Closes the box at the back of a spraying drone that holds its power electronics, and carries a radar that looks backward. Datum: the centre of the box's rim; x across, z up.
- The rim is 274 mm wide and 76 mm high.
- Two aluminium beams lie against the box's ends, at x ±137. Between about z −30 and 22 they stand past the rim, by up to 15 mm.
- A 3 mm foam gasket lies on it and must be squeezed to 2 mm, no further.
- Six M4 × 10 socket screws enter the rim at x ±70, z ±32.5 and at x ±131, z 0. Their threads are 8 mm deep.
- The radar is 90 × 74 × 18 mm and 110 g. Its four 2.9 × 25 mm tapping screws are at x ±36, z ±30.
- The radar's lead passes a split grommet in a 16 mm hole behind it.
- Full sun, pesticide, hosing.
- 500 needed yearly.

It stands in the sun, so I choose ASA, injection-moulded and parted at the rim. Everything draws one way, with 1° of draft on the walls.

The flange is 4.5 mm thick with a 2 mm recess for the foam. A 1.5 mm lip round the recess lands on the rim and stops the squeeze at 2 mm. It can't do so against a hard-driven screw: the screws stand 4 mm or so inside the lip, over foam, where the flange is 4.5 − 2 = 2.5 mm thick and would bend. They are driven only until the lip lands, and a nylon patch on their threads keeps them there. An M4 × 10 screw then has 5.5 mm in the box.

A flange as wide as the rim, 274 mm, would have no play between the beams. ASA grows more than aluminium, by 137 × 40 × (95 − 23) × 10⁻⁶ = 0.4 mm a side when the sun warms it by 40 K, and the moulding may be 0.3 mm a side too wide. So the flange stops 0.7 mm short of the beam at each end, and is 272.6 mm wide; the lip keeps 0.8 mm there. The screw holes shift likewise, by 0.7 mm at x ±131 and just under 0.4 mm at x ±70, where round 4.5 mm holes would have only (4.5 − 4) / 2 = 0.25 mm of play. The two at the ends are therefore slots, 4.5 mm high and 4 + 2 × 0.7 = 5.4 mm long in x, and the other four are 4.8 mm holes.

A 2.2 mm hood rises to 40 mm from the rim. It is narrow where the flange screws need room for their heads, and 72 mm high in the middle, because the radar's screws at z ±30 would miss the narrow part. Four bosses behind the roof have 2.3 mm pilot holes, 11 mm deep; the screws use 25 − 18 = 7 mm of them. A 7 mm deep collar gives the grommet a seat longer than the thin wall could.

CAD program (build123d, mm):

```python
"""Tail cover. Seals the power board in the rear frame, and carries the rear radar."""

import math
from collections import namedtuple
from build123d import *

LOW = (Align.CENTER, Align.CENTER, Align.MIN)
EAST, WEST, AFT, FORE, UP, DOWN = (Vector(v) for v in ((1, 0, 0), (-1, 0, 0), (0, 1, 0), (0, -1, 0), (0, 0, 1), (0, 0, -1)))
BOTH = (1, -1)
PITCH = {3: 0.5, 4: 0.7, 5: 0.8, 6: 1, 8: 1.25, 12: 1.75, 16: 2}  # ISO 261, coarse
CLEAR = {3: 3.4, 4: 4.5, 5: 5.5, 6: 6.6, 8: 9}  # ISO 273, medium
PILOT = {2.9: 2.3, 3.5: 2.8, 4.2: 3.3}  # for tapping screws
RIB_COVE = 0.8
DRAFT = 1


def tan(degrees):
    return math.tan(math.radians(degrees))


FRAME_X = 137
FRAME_H = 76
WEB_WAY_D = 16
COVER_SCREWS = [*((x, z) for x in (-70, 70) for z in (-32.5, 32.5)), (-131, 0), (131, 0)]
COVER_T = 4.5
COVER_LIP = 1.5
COVER_PLAY = 0.7  # between each end and its beam, for heat and the moulding's tolerance; the lip is narrower there by as much
FOAM_GAP = 2
RADAR_SCREWS = [(x, y) for x in (-36, 36) for y in (-30, 30)]
TAIL_D, TAIL_H, TAIL_WALL, TAIL_COLLAR = 40, 72, 2.2, 7
Drilled = namedtuple("Drilled", "at along d depth kind", defaults=["drill"])
TAP_RUN_OUT = 2  # pitches of core hole under a thread


def facing(point, way):
    """A place whose z points along way."""
    return Plane(origin=point, z_dir=way).location


def drill(holes):
    """Cuts holes out of the piece that is being built."""
    cuts = []
    for hole in holes:
        mouth = Plane(origin=hole.at, z_dir=hole.along).offset(-0.5)
        cuts.append(Solid.make_cylinder(hole.d / 2, hole.depth + 0.5, mouth))
        if hole.kind == "tap":
            cuts.append(Solid.make_cylinder((hole.d - PITCH[hole.d]) / 2, TAP_RUN_OUT * PITCH[hole.d] + 0.1, mouth.offset(hole.depth + 0.4)))
    add(cuts, mode=Mode.SUBTRACT)


def peg(at, way, d, length, mode=Mode.ADD, draft=DRAFT):
    """Adds a drafted post, d across at its foot, to the piece that is being built."""
    with Locations(facing(at, way)):
        Cone(d / 2, d / 2 - length * tan(draft), length, align=LOW, mode=mode)


def cored(holes):
    """Cuts moulded holes, which have their size halfway down, out of the piece that is being built."""
    for hole in holes:
        peg(hole.at, hole.along, hole.d + hole.depth * tan(DRAFT), hole.depth, Mode.SUBTRACT)


def tapered(sketch, length, way, draft=DRAFT):
    """A drafted prism that stands on a sketch."""
    face = sketch.face()
    return Solid.extrude_taper(face if face.normal_at().dot(way) > 0 else -face, way * length, draft)


def inside_corners(piece):
    """The edges at which two faces meet in a sharp inside corner."""
    normals = {}
    for face in piece.faces():
        for edge in face.edges():
            normals.setdefault(edge, []).append(face.normal_at(edge @ 0.5))
    creases = {edge: (pair[0] - pair[-1]) * 0.1 for edge, pair in normals.items() if pair[0].get_angle(pair[-1]) > 50}
    return ShapeList(edge for edge, aside in creases.items() if all(piece.solid().is_inside(edge @ 0.5 + aside * s) for s in BOTH))


def shrunk(face, by):
    return Face(face.outer_wire().offset_2d(-by)) if by else face


def outline(corners, plane=Plane.XY):
    """A sketch through corners (u, v), or (u, v, radius) where one is rounded."""
    with BuildSketch() as sketch:
        with BuildLine():
            Polyline([c[:2] for c in corners], close=True)
        make_face()
        for u, v, radius in (c for c in corners if len(c) == 3):
            fillet(sketch.vertices().sort_by_distance((u, v, 0))[0], radius)
    face = sketch.face()
    return plane * (face if face.normal_at().Z > 0 else -face)


def mirrored(half):
    """The corners of a symmetric outline, from those of its right half."""
    return [*half, *((-c[0], *c[1:]) for c in reversed(half))]


def gasket_outline():
    with BuildSketch(Plane.XZ) as plan:
        RectangleRounded(2 * (FRAME_X - COVER_LIP), FRAME_H - 2 * COVER_LIP, 2)
    return plan.sketch


COVER_HOLES = [Drilled((x, FOAM_GAP, z), AFT, 4.8, COVER_T - FOAM_GAP) for x, z in COVER_SCREWS[:4]]  # the two at the ends are slots
TAIL_WAY = Drilled((0, TAIL_D, 0), FORE, WEB_WAY_D, TAIL_COLLAR)


def cover_flange():
    """What lies on the rim, at y = 0: a seat for the gasket, with a lip round it."""
    with BuildPart() as flange:
        add(tapered(outline(mirrored([(FRAME_X - COVER_PLAY, -FRAME_H / 2, 2), (FRAME_X - COVER_PLAY, FRAME_H / 2, 2)]), Plane.XZ), COVER_T, AFT))
        extrude(gasket_outline(), FOAM_GAP, dir=AFT, mode=Mode.SUBTRACT)
    return flange.part


def hood_plan(inset):
    """What rises from a cover, clear of its screws."""
    end, waist, high = FRAME_X - 11, FRAME_H / 2 - 10.5, TAIL_H / 2
    half = [(44, -high, 6), (62, -waist, 6), (end, -waist, 6)]
    return Plane.XZ * shrunk(outline(mirrored([*half, *((x, -z, r) for x, z, r in reversed(half))])), inset)


def tail_hood(inset):
    """The hood's outside, or its room."""
    roof = shrunk(outline(mirrored([(FRAME_X + 20, -20), (FRAME_X + 20, 6), (72, TAIL_D, 30)])), inset)
    with BuildPart() as hood:
        add(tapered(Pos(0, FOAM_GAP, 0) * hood_plan(inset), TAIL_D, AFT))
        extrude(roof, TAIL_H, both=True, mode=Mode.INTERSECT)
        top = [face for face in hood.faces() if face.normal_at().Y > 0.5]
        fillet([edge for face in top for edge in face.edges() if sum(edge in other.edges() for other in top) == 1], 1.5 * TAIL_WALL - inset)
    return hood.part


with BuildPart() as room:
    add(tail_hood(TAIL_WALL))
    peg(TAIL_WAY.at, FORE, WEB_WAY_D + 4, TAIL_COLLAR, Mode.SUBTRACT)
    for x, z in RADAR_SCREWS:
        with BuildSketch(Plane.XZ.offset(-TAIL_D), mode=Mode.PRIVATE) as boss:
            with Locations((x, z + math.copysign(3, z))):
                SlotCenterToCenter(6, 6.4, rotation=90)
        add(tapered(boss.sketch, 13, FORE), mode=Mode.SUBTRACT)
with BuildPart() as cover:
    add([cover_flange(), tail_hood(0)])
    add(room.part, mode=Mode.SUBTRACT)
    fillet(inside_corners(cover.part), RIB_COVE)
    drill(COVER_HOLES)
    with BuildSketch(Plane.XZ):
        with Locations(*COVER_SCREWS[4:]):
            SlotOverall(4 + 2 * COVER_PLAY, CLEAR[4])
    extrude(amount=2 * COVER_T, both=True, mode=Mode.SUBTRACT)
    cored([TAIL_WAY, *(Drilled((x, TAIL_D, z), FORE, PILOT[2.9], 11) for x, z in RADAR_SCREWS)])

result = cover.part
```
